I need a diagonal tie that stops a platform's leg frame from racking sideways. It runs from the step's outer side down to the leg.

Start from the upper fixing, a 5 mm hole in the step's 1.7 mm aluminium skirt. The lower fixing is 110.9 mm further out sideways and 86.5 mm down the slope of the frame, which leans 15° from upright, in the middle of a leg face 22 mm wide. The two faces are parallel, but the leg's lies 1.8 mm further back.

A sideways push on the deck puts up to 530 N in the tie, in either direction. Boots will kick it, and it gets wet. Four go on each platform, so 80,000 a year.

The holes are 140.7 mm apart along the tie, and the load can push as well as pull. A flat steel strip, 16 x 2 mm, buckles at about π² × 205,000 × 10.7 / 140.7² ≈ 1,090 N, about twice the 530 N. What worries me more is a boot, so I press a 2 mm high bead along the middle to stiffen it against a knock from the front.

The bead stops 7 mm from the centre of the upper hole, which leaves a rivet head of about 10 mm a flat seat. Near the lower end a 20° joggle steps the strip back by 1.8 mm. Both ends then lie flat on their faces, and the rivets don't have to bend the strip.

The steel is S355. At 80,000 a year a progressive die pierces, embosses, joggles and cuts off, with each piece lying across the strip. Corners are rounded to 6 mm, edges tumbled, and the whole piece zinc plated.

CAD program (CadQuery, mm):

```python
"""Brace, lying flat. The origin is the centre of the upper hole, on the face that meets the skirt; X runs to the lower hole and Z points away from the step."""

from math import cos, radians, sin

import cadquery as cq

DECK_W = 450
PIVOT_X, PIVOT_Z, LEAN, FLARE = 428, 415, 15, 4
PLATE_T = 2.5
PLATE_R = 2
NYLON = dict(bore=10.5, d=20, t=2)
EAR_Y = DECK_W / 2 + PLATE_T + NYLON["t"]  # from the platform's middle to the plate that hinges the leg
KNEE_V = -14  # here, below the pivot, that plate bends out to the flare of the legs
LEG_W = 45
LEG_T = 22
LEG_U = 62
STEP_TOP = 221
STEP_RIVET_DROP = 24
SKIRT_T = 1.6
SKIRT_PLAY = 0.2
SKIRT_OUT = SKIRT_PLAY + SKIRT_T
BRACE_W, BRACE_T, BRACE_V, BRACE_Y, BRACE_END, BRACE_R = 16, 2, -335, 130, 8, 6
BRACE_RIB_W, BRACE_RIB_H, BRACE_RIB_END = 3.5, 2, 9
JOGGLE, JOGGLE_R, JOGGLE_TAB = 20, 2, 12  # steps the brace down from skirt to leg
RIVET_HOLE = 5
SIN, COS = (f(radians(LEAN)) for f in (sin, cos))


def v_at(u, z):
    """Where the line u of the leg frame is z above the floor."""
    return (z - PIVOT_Z - u * SIN) / COS


def position(loc):
    return cq.Vector(*loc.toTuple()[0])


FRAME = cq.Location((PIVOT_X, 0, PIVOT_Z), (0, 1, 0), -LEAN)
LEG = (
    FRAME
    * cq.Location((LEG_U, -EAR_Y - PLATE_T - PLATE_R, KNEE_V), (1, 0, 0), -FLARE)
    * cq.Location((0, PLATE_R + PLATE_T + LEG_T / 2, -KNEE_V))
)
SKIRT_U = LEG_U + LEG_W / 2 + SKIRT_OUT
BRACE_TOP_SEAT = FRAME * cq.Location((SKIRT_U + BRACE_T, -BRACE_Y, v_at(SKIRT_U, STEP_TOP - STEP_RIVET_DROP)))
BRACE_LOW_SEAT = LEG * cq.Location((LEG_W / 2 + BRACE_T, 0, BRACE_V))
BRACE_RUN = (position(BRACE_LOW_SEAT * cq.Location((SKIRT_OUT, 0, 0))) - position(BRACE_TOP_SEAT)).Length
JOGGLE_SIN, JOGGLE_COS = sin(radians(JOGGLE)), cos(radians(JOGGLE))
JOGGLE_RAMP = (SKIRT_OUT - (2 * JOGGLE_R + BRACE_T) * (1 - JOGGLE_COS)) / JOGGLE_SIN
JOGGLE_X = BRACE_RUN - JOGGLE_TAB - JOGGLE_RAMP * JOGGLE_COS - (2 * JOGGLE_R + BRACE_T) * JOGGLE_SIN
BRACE_RIB_L, BRACE_RIB_X = JOGGLE_X - 2 * BRACE_RIB_END, JOGGLE_X / 2

BRACE_HOLES = [(0, 0), (BRACE_RUN, 0)]


def bend(radius):
    """Run and rise of an arc that turns by the angle of the joggle."""
    return radius * JOGGLE_SIN, radius * (1 - JOGGLE_COS)


inner_x, inner_z = bend(JOGGLE_R)
outer_x, outer_z = bend(JOGGLE_R + BRACE_T)
ramp_x, ramp_z = JOGGLE_RAMP * JOGGLE_COS, JOGGLE_RAMP * JOGGLE_SIN

# side view of the joggled strip
brace = (
    cq.Workplane("XZ")
    .moveTo(-BRACE_END, 0)
    .lineTo(JOGGLE_X, 0)
    .tangentArcPoint((inner_x, -inner_z))
    .line(ramp_x, -ramp_z)
    .tangentArcPoint((outer_x, -outer_z))
    .lineTo(BRACE_RUN + BRACE_END, -SKIRT_OUT)
    .line(0, BRACE_T)
    .lineTo(BRACE_RUN - JOGGLE_TAB, BRACE_T - SKIRT_OUT)
    .tangentArcPoint((-inner_x, inner_z))
    .line(-ramp_x, ramp_z)
    .tangentArcPoint((-outer_x, outer_z))
    .lineTo(-BRACE_END, BRACE_T)
    .close()
    .extrude(BRACE_W / 2, both=True)
    .edges("|Z")
    .fillet(BRACE_R)
)

rivet_holes = (
    cq.Workplane("XY")
    .pushPoints(BRACE_HOLES)
    .circle(RIVET_HOLE / 2)
    .extrude(5 * BRACE_T, both=True)
)

# the rib stands out on top and is hollow below
rib = (
    cq.Workplane("XY")
    .center(BRACE_RIB_X, 0)
    .slot2D(BRACE_RIB_L + 2 * BRACE_RIB_H, BRACE_RIB_W + 2 * BRACE_RIB_H)
    .extrude(BRACE_RIB_H, taper=45)
)

result = brace.cut(rivet_holes).union(rib.translate((0, 0, BRACE_T))).cut(rib)
```
